Please design the bolt on which a press brake's punch-clamp jaw rocks. Two bolts carry each jaw and a machine has fifteen jaws: 4,500 bolts a year.

Datum is the clamp body's front face, which has an M8 thread 16.5 deep. The jaw's front face lies 15 mm out from it. There the jaw has a 13 mm hole with a 90 degree countersink, 19 across at the face. The jaw must rock about 2 degrees without binding, and its distance from the body must not depend on how hard the bolt is tightened.

When the hand lever is tight, each bolt is pulled with about 2.2 kN. That lever's handle sweeps past 9 mm in front of the jaw. Oil and scale are about.

Two things settle the shape: the jaw has to rock, and its position has to be fixed. A ball of 10 mm radius under the head sits in the 90 degree countersink and touches it on a circle of 14.1 mm, just outside the 13 mm hole. A 10 mm shank ends in a shoulder that draws up on the body, so torque does not move the ball. It leaves 1.5 mm all round in the jaw's hole for rocking.

The head is 18 across and stands 5 mm out of the jaw, under the lever's path. It has a 6 mm hexagon socket, 4 deep.

The M8 thread reaches 14 in. Behind it a relief, 6 in diameter and 2.5 wide, lets the shoulder seat fully. This is the weakest section: 2,200 / 28.3 = 78 MPa from the jaw's pull, to which tightening adds. Hence 42CrMo4, turned from bar, with the head finished in a second chucking.

The model, in build123d:

```python
"""Jaw bolt. A shoulder bolt with a ball under its head; the shoulder lies at z = 0."""

import math
from typing import NamedTuple
from build123d import *

X, Y, Z = Vector(1, 0, 0), Vector(0, 1, 0), Vector(0, 0, 1)
CUT = Mode.SUBTRACT
SIDES = (-1, 1)  # left, right


def about(middle, width):
    return middle - width / 2, middle + width / 2


def polar(radius, degrees):
    return radius * math.cos(math.radians(degrees)), radius * math.sin(math.radians(degrees))


def rounds(starts, way, d, length, mode=Mode.ADD):
    """Round bosses, or holes, that run from each start along way."""
    with Locations(*[Plane(Vector(start), z_dir=way).location for start in starts]):
        Cylinder(d / 2, length, align=(Align.CENTER, Align.CENTER, Align.MIN), mode=mode)


def outline(plane, corners):
    """A sketch through corners (u, v), or (u, v, radius) where they are rounded."""
    with BuildSketch() as sketch:
        Polygon(*[corner[:2] for corner in corners], align=None)
        for u, v, radius in [corner for corner in corners if len(corner) == 3]:
            fillet(sketch.vertices().sort_by_distance((u, v, 0))[0], radius)
    return plane * sketch.sketch


def prism(axis, span, corners, mode=Mode.ADD):
    """An outline extruded over span: corners are (y, z) along X, (x, z) along Y, (x, y) along Z."""
    plane = Plane.YZ if axis is X else Plane.XZ if axis is Y else Plane.XY
    extrude(outline(plane, corners).moved(Pos(axis * min(span))), amount=abs(span[1] - span[0]), dir=axis, mode=mode)


SHEET = 2  # covers; every bend has an inside radius of one thickness
KEY = {4: 3, 5: 4, 6: 5, 8: 6, 10: 8, 12: 10, 16: 14, 20: 17, 24: 19}
CAP = "ISO4762"


class Screws(NamedTuple):
    """A pattern of like screws. at: under their heads; way: where they point; grip: what they pass before their thread; sunk: depth of the counterbore."""
    standard: str
    d: int
    length: int
    grip: float
    way: Vector
    at: list
    sunk: float = 0

    def on(self, place):
        return self._replace(way=(place * Pos(self.way)).position - place.position, at=[(place * Pos(Vector(p))).position for p in self.at])

    def side(self, side):
        flip = lambda v: Vector(side * v.X, v.Y, v.Z)
        return self._replace(way=flip(self.way), at=[flip(Vector(p)) for p in self.at])

    def past(self, depth):
        return [Vector(p) + self.way * depth for p in self.at]


class Bores(NamedTuple):
    """Like holes that take no screw of the machine. at: their mouths; way: into the piece."""
    d: float
    depth: float
    way: Vector
    at: list

    def side(self, side):
        flip = lambda v: Vector(side * v.X, v.Y, v.Z)
        return self._replace(way=flip(self.way), at=[flip(Vector(p)) for p in self.at])

    def places(self, depth=0):
        return [Plane(Vector(p) + self.way * depth, z_dir=-self.way).location for p in self.at]


PLATE = 70  # ram and bed
FACE = PLATE / 2
FRAME_X, FRAME_T = 1330, 60  # side frames and cylinders
FRAME_IN, FRAME_OUT = about(FRAME_X, FRAME_T)
FRAME_TOP = 2440
THROAT = 410
SCALE_FRAME_X = (1388, 1403)
SCALE_Y = 205
SCALE_HEAD_Z = 1550
LINK_X = (1406, 1421)
SCALE_ROD = 80
LINK_Z = SCALE_HEAD_Z - SCALE_ROD
CLAMP_HOLES = about(0, 98)
CLAMP_FACE = 2 - FACE
CLAMP_PLATE = 15
JAW_PIVOT_Z = 1137
JAW_BOLTS = Screws(CAP, 8, 14, 0, Y, [(x, CLAMP_FACE, JAW_PIVOT_Z) for x in CLAMP_HOLES])  # their shoulders draw up on the body
JAW_BOLT_SHANK, JAW_BOLT_BALL, JAW_BOLT_HEAD = 10, 10, (18, CLAMP_PLATE + 5)  # the ball: its radius; the head: diameter, and its top from the body
JAW_BOLT_RELIEF, JAW_BOLT_SOCKET = (6, 2.5), (KEY[JAW_BOLTS.d], 4)  # diameter, width; flats, depth
JAW_SINK = 19
HOOD_Z = (1922, 2737)
FASCIA_Z = (2180, 2720)
NOTCH_Z = 2280
LAMP_LONG = 1720
LAMP_Y = (-85, -55)
LAMP_ENTRY = Bores(12, SHEET, Z, [(30 - LAMP_LONG / 2, sum(LAMP_Y) / 2, NOTCH_Z)])
BOSS_HIGH = 15  # welded bosses, tapped M8
CABINET_Y = (620, 1420)
CABINET_Z = (880, 2080)
CABINET_DEEP = 278
CABINET_DOOR_DEEP = 20
CABINET_FACE = -FRAME_OUT - CABINET_DEEP - 2 - CABINET_DOOR_DEEP
CABINET_MOUTH = -FRAME_OUT - CABINET_DEEP
MOUNT_T = 3
MOUNT_FACE = -FRAME_OUT - SHEET - BOSS_HIGH - MOUNT_T


def on_cabinet(y, z, x=CABINET_FACE):
    return Plane((x, y, z), x_dir=-Y, z_dir=-X).location


class Module(NamedTuple):
    """What clips onto a rail. wide: along it; ways: wire entries in its upper and in its lower side."""
    wide: float
    high: float
    deep: float
    ways: int


MODULES = {"End clip": Module(9.5, 48, 35, 0), "Terminal strip": Module(31.2, 48, 47, 6), "Valve terminals": Module(72.8, 48, 47, 14), "Supply terminals": Module(51, 48, 47, 5), "Motor terminals": Module(40.8, 48, 47, 4),
           "Pump breaker": Module(54, 85, 74, 3), "Pump contactor": Module(55, 114, 135, 4), "Soft starter": Module(45, 125, 120, 4), "Crowning breaker": Module(45, 97, 92, 3),
           "Crowning contactor": Module(45, 58, 78, 4), "Drive breaker": Module(18, 85, 74, 1), "Supply breaker": Module(18, 85, 74, 1), "Power supply": Module(85, 125, 130, 6),
           "Circuit protector": Module(36, 90, 80, 4), "Safety controller": Module(135, 100, 115, 25), "Axis controller": Module(130, 100, 80, 17), "Valve amplifier": Module(110, 100, 80, 18)}
RAIL_ROWS = {1050: ["Terminal strip"] * 11 + ["Supply terminals"], 1295: ["Circuit protector", "Safety controller", "Axis controller", "Valve amplifier"],
             1590: ["Drive breaker", "Supply breaker", "Power supply", "Crowning contactor", "Crowning contactor", "Crowning breaker", "Soft starter", "Pump contactor", "Pump breaker"],
             1850: ["Terminal strip"] * 2 + ["Valve terminals"] * 2 + ["Terminal strip", "Motor terminals"]}  # height of the rail -> what it carries, from the front of the machine backward
DIN_RAIL_Y = 1030
DUCT_Z = (1155, 1435, 1745)
TERMINAL_RAILS, DUCTS = [[Plane((MOUNT_FACE, DIN_RAIL_Y, z), x_dir=Y, z_dir=-X).location for z in heights] for heights in (RAIL_ROWS, DUCT_Z)]
SERVO_DRIVE = on_cabinet(722, 1590, MOUNT_FACE)
BOND_GLAND = Plane((-FRAME_OUT - 60, CABINET_Y[0] + 42, CABINET_Z[0]), z_dir=-Z).location  # for the frame's earth wire


def rail_row(k):
    """Names and places of what the k-th rail carries, between two end clips."""
    names = ["End clip", *list(RAIL_ROWS.values())[k], "End clip"]
    widths = [MODULES[name].wide for name in names]
    return [(name, TERMINAL_RAILS[k] * Pos(sum(widths[:n]) + (widths[n] - sum(widths)) / 2, 0, 2)) for n, name in enumerate(names)]


def clipped(name):
    return [place for k in range(len(RAIL_ROWS)) for other, place in rail_row(k) if other == name]


def entry(place, rank=0):
    """The gland in the cabinet's floor or roof that lines up with a place on the mounting plate; glands stand in two ranks."""
    upper = place.position.Z > max(DUCT_Z)
    return Plane((MOUNT_FACE - 50 - 40 * rank, place.position.Y, CABINET_Z[upper]), z_dir=Z if upper else -Z).location


CABINET_GLANDS = [entry(strip, k % 2) for k, strip in enumerate(clipped("Terminal strip"))] + [BOND_GLAND] + [entry(SERVO_DRIVE * Pos(x, 0, 0), 1) for x in about(0, -40)]
ties = {}  # name -> the copy that its mount sticks on, and the mount's place


def stick(name, on, at, out, along):
    ties[name] = on, Plane(at, x_dir=along, z_dir=out).location


for s, hand in zip(SIDES, ("left", "right")):
    n, frame = (3 + s) // 2, f"{hand.title()} side frame-1"
    stick(f"{hand} link", f"Scale link-{n}", (s * LINK_X[1], 110, LINK_Z + 15), X * s, -Z)
    stick(f"{hand} scale", f"Scale frame-{n}", (s * SCALE_FRAME_X[1], SCALE_Y + 52, 1620), X * s, Z)
    for name, z in (("high", 1300), ("low", 760)):
        stick(f"{hand} throat {name}", f"Scale frame-{n}", (s * SCALE_FRAME_X[1], THROAT + 55, z), X * s, -Z)
    for name, y, z, along in (("rear", 1400, 200, Z), ("middle", 1000, 470, -Y)):
        stick(f"{hand} {name}", frame, (s * FRAME_IN, y, z), X * -s, along)
    stick(f"{hand} top", frame, (s * FRAME_X, 640, FRAME_TOP), Z, Y)
stick("fascia", "Fascia-1", (LAMP_ENTRY.at[0][0], LAMP_Y[0], FASCIA_Z[1] - SHEET), -Z, Y)
for name, x in (("inner", -1020), ("outer", -1380)):
    stick(f"hood {name}", "Hood top-1", (x, 20, HOOD_Z[1] - SHEET), -Z, -X)
stick("lamp", "Left side frame-1", (-FRAME_OUT, 740, 2340), -X, Y)
stick("pendant", "Left side frame-1", (-FRAME_OUT, 545, 2070), -X, Z)
for name, place in zip(("servo encoder", "servo motor"), CABINET_GLANDS[-2:]):
    stick(name, "Mounting plate-1", (MOUNT_FACE, place.position.Y, 1220), -X, Z)
stick("drive", "Mounting plate-1", (MOUNT_FACE, 745, DUCT_Z[2]), -X, Y)
stick("wall", "Cabinet-1", (CABINET_MOUTH + 80, CABINET_Y[1] - SHEET, 1060), -Y, Z)
for name, y, z in (("door", 1365, 1530), ("fan", 1235, 1400)):
    stick(name, "Cabinet door-1", (CABINET_FACE + SHEET, y, z), X, Z)

r, long, shank, (head, top), (neck, relief), (flats, deep) = JAW_BOLTS.d / 2, JAW_BOLTS.length, JAW_BOLT_SHANK / 2, JAW_BOLT_HEAD, JAW_BOLT_RELIEF, JAW_BOLT_SOCKET
centre = CLAMP_PLATE - JAW_SINK / 2 + JAW_BOLT_BALL * math.sqrt(2)
ball = [(u, centre - math.sqrt(JAW_BOLT_BALL ** 2 - u ** 2)) for u in (shank, (shank + head / 2) / 2, head / 2)]
with BuildPart() as bolt:
    with BuildSketch(Plane.XZ):
        with BuildLine():
            ThreePointArc(*ball)
            Polyline(ball[-1], (head / 2, top - 1), (head / 2 - 1, top), (0, top), (0, -long), (r - 0.8, -long), (r, 0.8 - long), (r, -relief), (neck / 2, -relief), (neck / 2, 0), (shank, 0), ball[0])
        make_face()
    revolve(axis=Axis.Z)
    rounds([(0, 0, top)], -Z, flats, deep + 1, CUT)
    prism(Z, (top - deep, top), [polar((flats + 0.05) / math.sqrt(3), 60 * k) for k in range(6)], CUT)

result = bolt.part
```
